A servo motor hangs on its robot gearbox by this piece, which also holds the rotor's front bearing; positions run rearward from the mounting face. The gearbox offers a 68 H7 bore 21 mm deep, an O-ring of 2.62 mm cord between diameters 76 and 84, and four M6 screws on a 102 mm circle, driven from behind; inside go a 40 × 12 mm bearing at −10 to +2 with a DIN 472 ring behind it, and a 32 × 7 mm oil seal ahead of it. At +16 it meets an 80 mm square shell (bore 75.5 H7, 3 mm deep, four M4 screws at ±35.5, ±22), whose coil heads reach forward to +11 within diameter 71.4, with 4 mm ears to 75.2 at ±60° and ±120°; the bearing takes 1,890 N across and 577 N of reversing thrust, and 5,000 pieces are needed a year.

The shape is full of pockets and steps, and 5,000 a year carry a die, so I cast it in A380, parted at the mounting face, and machine only the seats, faces, groove and holes. The flange is 8 mm thick and the boss 19 mm long, short of the bore's floor.

Thrust reverses, so the bearing sits between a shoulder and the ring's groove, in a 40.02 mm seat that leaves room for a bonding compound. The seal has its own 32 mm seat in front, against a 28 mm stop.

A solid boss would be a thick lump of metal. Six pockets leave a 4 mm wall round the bearing, a 3.5 mm outer wall and 2.4 mm ribs between them. Four more pockets core out four of the neck's eight ridges and let the winding's ears pass the spigot.

The O-ring groove is 2 mm deep, which squeezes the cord by 0.62 mm. The neck's corners are notched for the M6 heads and their key. The M4 holes stop 5.5 mm short of the mounting face and 3.5 mm short of the groove's floor, so no oil path opens.

The model, in CadQuery:

```python
"""Front housing. Die casting: pilot boss, flange and neck, with the seats of the seal and the locating bearing."""

import math
import cadquery as cq

FLANGE, FLANGE_T, FLANGE_CORNER, FLANGE_CORNER_R = 90, 8, 7.5, 1.5
FLANGE_PCD, FLANGE_HOLE = 102, 7  # for M6 screws
EDGE_BREAK = 0.3  # on the flange's cut edges
BOSS_D, BOSS_L, BOSS_EDGE = 68, 19, 1.5  # pilot, h7
BOSS_ROOT_R = 0.4
SPOT_D, SPOT_DEEP = 38, 0.2
O_GROOVE_IN, O_GROOVE_OUT, O_GROOVE_DEEP = 76, 84, 2  # for the gearbox's O-ring, 2.62 cord
BODY, NOTCH, NOTCH_R, RIDGE_R = 80, 13.5, 8, 5
SHELL_AT = 16
TIE_X = 35.5
TIE_Y = 22
TIES = [(sx * TIE_X, sy * TIE_Y) for sx in (1, -1) for sy in (1, -1)]
NECK_DRAFT = 1.5
CORE_DRAFT = 3
RECESS_DRAFT = 5
CAST_R = 0.8
SLIP = 0.03
GLUE_PLAY = 0.02
LEAD_IN = 0.5
SEAL_D = 32
SEAL_L = 7
SEAL_AT = SPOT_DEEP - BOSS_L
FRONT_D = 40
FRONT_L = 12
FRONT_BEARING_AT = -10
FRONT_SEAT_D = FRONT_D + GLUE_PLAY  # bonded, so that the pinion's reversing thrust finds no end play
BORE_RING_AT = FRONT_BEARING_AT + FRONT_L
BORE_GROOVE_D = 42.5
BORE_GROOVE_W = 1.85
HUB_D, HUB_END, SEAL_STOP_D, SHOULDER_D = 45, 6.5, 28, 35
POCKET_IN, POCKET_D, POCKET_FLOOR, POCKET_R, RIBS, RIB_T = 48, 61, -14.5, 2, 6, 2.4
NECK_BORE, NECK_FLOOR = 72.6, 5  # it clears the coil heads' moulded rim and the gate stub left on it
SPIGOT_L, FRONT_SPIGOT_D = 2.5, 75.5
TIE_TAP_DEEP, TIE_DRILL_DEEP = 8, 10.5
BORE_DRAFT = 1.5
RIDGE_ANGLE, RIDGE_POCKET_R, RIDGE_POCKET_W = 59, 38, 9
M4_CORE = 3.3


def tan(degrees):
    return math.tan(math.radians(degrees))


def polar(radius, degrees):
    return radius * math.cos(math.radians(degrees)), radius * math.sin(math.radians(degrees))


def at(z):
    return cq.Workplane("XY", origin=(0, 0, z))


def body_outline(z, grow=0.0):
    """The 80 mm frame: a square with a rounded notch at each corner for the flange screws' key."""
    side, wall = BODY / 2 + grow, BODY / 2 - NOTCH + grow
    ridge, notch = RIDGE_R + grow, NOTCH_R - grow
    wire = at(z).moveTo(side, ridge - wall)
    for c, s in ((1, 0), (0, 1), (-1, 0), (0, -1)):
        quarter = [(side, wall - ridge), (side - ridge, wall), (wall + notch, wall),
                   (wall, wall + notch), (wall, side - ridge), (wall - ridge, side)]
        p = [(x * c - y * s, x * s + y * c) for x, y in quarter]
        for line_end, arc_end in ((p[0], p[1]), (p[2], p[3]), (p[4], p[5])):
            wire = wire.lineTo(*line_end).tangentArcPoint(arc_end, relative=False)
    return wire.close()


# flange and neck
flange = (
    cq.Sketch()
    .rect(FLANGE, FLANGE)
    .vertices().chamfer(FLANGE_CORNER)
    .reset()
    .vertices().fillet(FLANGE_CORNER_R)
)
neck_l = SHELL_AT - FLANGE_T
neck = body_outline(FLANGE_T, neck_l * tan(NECK_DRAFT)).extrude(neck_l, taper=NECK_DRAFT)
neck_root = cq.selectors.BoxSelector(
    (-BODY / 2 - 1, -BODY / 2 - 1, FLANGE_T - 0.1), (BODY / 2 + 1, BODY / 2 + 1, FLANGE_T + 0.1), boundingbox=True
)
part = (
    cq.Workplane("XY")
    .placeSketch(flange)
    .extrude(FLANGE_T, taper=NECK_DRAFT)
    .union(neck)
    .edges(neck_root)
    .fillet(CAST_R)
)

# pilot boss and the spigot at the other end
boss = (
    cq.Workplane("XZ")
    .moveTo(0, -BOSS_L)
    .lineTo(BOSS_D / 2 - BOSS_EDGE, -BOSS_L)
    .tangentArcPoint((BOSS_EDGE, BOSS_EDGE))
    .lineTo(BOSS_D / 2, -BOSS_ROOT_R)
    .tangentArcPoint((BOSS_ROOT_R, BOSS_ROOT_R))
    .lineTo(O_GROOVE_IN / 2, 0)
    .lineTo(O_GROOVE_IN / 2, 1)
    .lineTo(0, 1)
    .close()
    .revolve(360, (0, 0, 0), (0, 1, 0))
)
spigot = at(SHELL_AT).circle((FRONT_SPIGOT_D - SLIP) / 2).extrude(SPIGOT_L).faces(">Z").edges().chamfer(LEAD_IN)
part = part.union(boss).union(spigot)

# cored room for the coil heads, and pockets between the ribs round the bearing hub
top = SHELL_AT + SPIGOT_L
hub_foot = HUB_D / 2 + (HUB_END - NECK_FLOOR) * tan(RECESS_DRAFT)
neck_foot = NECK_BORE / 2 - (top - NECK_FLOOR) * tan(CORE_DRAFT)
hub_dx, hub_dz = polar(CAST_R, 90 + RECESS_DRAFT)
neck_dx, neck_dz = polar(CAST_R, 90 - CORE_DRAFT)
core = (
    cq.Workplane("XZ")
    .polyline([
        (0, top), (0, HUB_END), (HUB_D / 2, HUB_END),
        (hub_foot + hub_dx, NECK_FLOOR + hub_dz), (hub_foot + CAST_R, NECK_FLOOR),
        (neck_foot - CAST_R, NECK_FLOOR), (neck_foot + neck_dx, NECK_FLOOR + neck_dz),
        (NECK_BORE / 2, top),
    ])
    .close()
    .revolve(360, (0, 0, 0), (0, 1, 0))
)
part = part.cut(core)

# they core out four of the frame's eight ridges from the inside, from the plane of the housing's mouth
ridge_pocket = (
    at(top)
    .center(RIDGE_POCKET_R - 2, 0)
    .slot2D(4 + RIDGE_POCKET_W, RIDGE_POCKET_W)
    .extrude(-(top - NECK_FLOOR), taper=BORE_DRAFT)
    .faces("<Z").edges()
    .fillet(CAST_R)
)
for angle in (RIDGE_ANGLE, 180 - RIDGE_ANGLE, 180 + RIDGE_ANGLE, -RIDGE_ANGLE):
    part = part.cut(ridge_pocket.rotate((0, 0, 0), (0, 0, 1), angle))

half = 180 / RIBS
inner = half - math.degrees(math.asin(RIB_T / POCKET_IN))
outer = half - math.degrees(math.asin(RIB_T / POCKET_D))
pocket_outline = (
    cq.Sketch()
    .segment(polar(POCKET_IN / 2, -inner), polar(POCKET_D / 2, -outer))
    .arc(polar(POCKET_D / 2, -outer), (POCKET_D / 2, 0), polar(POCKET_D / 2, outer))
    .segment(polar(POCKET_D / 2, outer), polar(POCKET_IN / 2, inner))
    .arc(polar(POCKET_IN / 2, inner), (POCKET_IN / 2, 0), polar(POCKET_IN / 2, -inner))
    .assemble()
    .vertices()
    .fillet(POCKET_R)
)
pocket = (
    at(NECK_FLOOR)
    .placeSketch(pocket_outline)
    .extrude(-(NECK_FLOOR - POCKET_FLOOR), taper=BORE_DRAFT)
    .faces("<Z").edges()
    .fillet(CAST_R)
)
for k in range(RIBS):
    part = part.cut(pocket.rotate((0, 0, 0), (0, 0, 1), (2 * k + 1) * half))

part = part.cut(at(-BOSS_L).circle(SPOT_D / 2).extrude(SPOT_DEEP))

# seal seat, bearing seat and the retaining ring's groove
bore_corners = [  # (diameter, z)
    (0, SEAL_AT), (SEAL_D + 2 * LEAD_IN, SEAL_AT), (SEAL_D, SEAL_AT + LEAD_IN),
    (SEAL_D, SEAL_AT + SEAL_L), (SEAL_STOP_D, SEAL_AT + SEAL_L),
    (SEAL_STOP_D, FRONT_BEARING_AT - 0.6), (SHOULDER_D, FRONT_BEARING_AT - 0.6),
    (SHOULDER_D, FRONT_BEARING_AT), (FRONT_SEAT_D, FRONT_BEARING_AT),
    (FRONT_SEAT_D, HUB_END - LEAD_IN), (FRONT_SEAT_D + 2 * LEAD_IN, HUB_END), (0, HUB_END),
]
bore = (
    cq.Workplane("XZ")
    .polyline([(d / 2, z) for d, z in bore_corners])
    .close()
    .revolve(360, (0, 0, 0), (0, 1, 0))
)
part = part.cut(bore)
part = part.cut(at(BORE_RING_AT).circle(BORE_GROOVE_D / 2).extrude(BORE_GROOVE_W))

# O-ring groove and the flange's screw holes
part = part.cut(at(0).circle(O_GROOVE_OUT / 2).circle(O_GROOVE_IN / 2).extrude(O_GROOVE_DEEP))
part = part.cut(at(0).polarArray(FLANGE_PCD / 2, 45, 360, 4).circle(FLANGE_HOLE / 2).extrude(FLANGE_T))

# broken edges: both mouths of the four holes, the flange face's outline and the rims of its groove
mouths = part.edges("%CIRCLE").filter(
    lambda e: abs(e.Center().z - FLANGE_T) < 1e-3 and abs(e.radius() - FLANGE_HOLE / 2) < 1e-3
)
rims = part.edges().filter(
    lambda e: abs(e.Center().z) < 1e-3 and e.startPoint().Length > O_GROOVE_IN / 2 - 0.1
)
part = part.newObject(mouths.vals() + rims.vals()).chamfer(EDGE_BREAK)

# M4
part = part.cut(at(SHELL_AT).pushPoints(TIES).circle(2).extrude(-TIE_TAP_DEEP))
part = part.cut(at(SHELL_AT).pushPoints(TIES).circle(M4_CORE / 2).extrude(-TIE_DRILL_DEEP))

result = part
```
